Holds a rubber safety edge along the side of a vehicle. Datum: middle of the side, outer face of the frame's sill.

- Sill: flat steel, 40 mm high, with M5 threads on its centre line at ±180, ±540 and ±900 mm.
- The safety edge is 38 mm high. Its rubber clip foot has a neck 14 mm wide for a 3 mm lip, then a barb 15.6 mm wide and 5 mm deep.
- The edge's cable enters the sill at +120 mm through a 12 mm hole.
- Flat plates 3.42 mm thick close both ends; their outer faces are at ±1,136.35 mm.
- Room outward, before the rubber begins: 20 mm.
- Glancing knocks, coolant mist.
- The shop can't mill anything over 1 m long.
- 100 a year.

A clip foot needs an undercut groove over more than 2 m, and that can't be milled here. Some 230 m a year is enough for a simple extrusion die, and 6063 is the alloy for such a section.

The section is 40 x 18 mm, as high as the sill. The groove has a 14 mm neck, 3 mm lips and a 22 mm wide chamber 6 mm deep, which gives the barb 3.2 mm a side to spring out behind the lips and 1 mm below. Solid sides of 9 mm take the knocks.

The fixing screws go in through the groove, so nothing shows: an M5 countersunk head is 11.2 mm wide and passes the neck. Six of them sit flush in the 9 mm floor, clear of the foot. A 12 mm hole at +120 lets the cable through.

Sawn to 2,265.9 mm, it leaves room for the end plates, which keep the edge from sliding out.

The part in FreeCAD (millimetres):

```python
"""Bumper carrier."""

import FreeCAD as App
import Part
from FreeCAD import Vector

SHEET = 3.42
PLATE = 6.35
EDGE_BUSH_D = 12
CLEAR = {3: 3.4, 4: 4.5, 5: 5.5, 6: 6.6, 8: 9, 10: 11, 12: 13.5}  # ISO 273 medium
SINK = 2.24  # ISO 10642 head, in screw diameters


def grid(xs, ys):
    return [(x, y) for y in ys for x in xs]


def row(count, pitch):
    return [(k - (count - 1) / 2) * pitch for k in range(count)]


END_Y = 1010
RAIL_W = 120
RAIL_H = 40
FACE_Y = END_Y + PLATE
NOSE_Y = FACE_Y + RAIL_W
CARRIER_T = 18
SLOT_NECK, SLOT_WIDE, SLOT_LIP, SLOT_DEEP = 14, 22, 3, 9  # groove for the foot of the contact edge
EDGE_SCREWS, EDGE_LEAD_Y = row(6, 360), 120


def drill(shape, diameter, z0, z1, spots):
    return shape.cut([Part.makeCylinder(diameter / 2, z1 - z0, Vector(x, y, z0)) for x, y in spots])


def taper(shape, d0, d1, z0, z1, spots):
    """A countersink: d0 at z0, d1 at z1 above it."""
    return shape.cut([Part.makeCone(d0 / 2, d1 / 2, z1 - z0, Vector(x, y, z0)) for x, y in spots])


def countersink(shape, size, z, spots):
    depth = (SINK * size - CLEAR[size]) / 2
    return taper(shape, CLEAR[size], CLEAR[size] + 2 * depth, z - depth, z, spots)


CARRIER_HALF = [(0, RAIL_H / 2), (CARRIER_T, RAIL_H / 2), (CARRIER_T, SLOT_NECK / 2), (CARRIER_T - SLOT_LIP, SLOT_NECK / 2),
                (CARRIER_T - SLOT_LIP, SLOT_WIDE / 2), (CARRIER_T - SLOT_DEEP, SLOT_WIDE / 2)]
CARRIER_SECTION = [(y, z) for z, y in CARRIER_HALF] + [(-y, z) for z, y in CARRIER_HALF[::-1]]
CARRIER_END = NOSE_Y - SHEET

floor = CARRIER_T - SLOT_DEEP
corners = [Vector(-CARRIER_END, y, z) for y, z in CARRIER_SECTION]
section = Part.Face(Part.makePolygon(corners + corners[:1]))
carrier = section.extrude(Vector(2 * CARRIER_END, 0, 0))
carrier = drill(carrier, CLEAR[5], 0, floor, grid(EDGE_SCREWS, [0]))
carrier = countersink(carrier, 5, floor, grid(EDGE_SCREWS, [0]))
carrier = drill(carrier, EDGE_BUSH_D, 0, floor, [(EDGE_LEAD_Y, 0)])

result = carrier.removeSplitter()
Part.show(result)
```
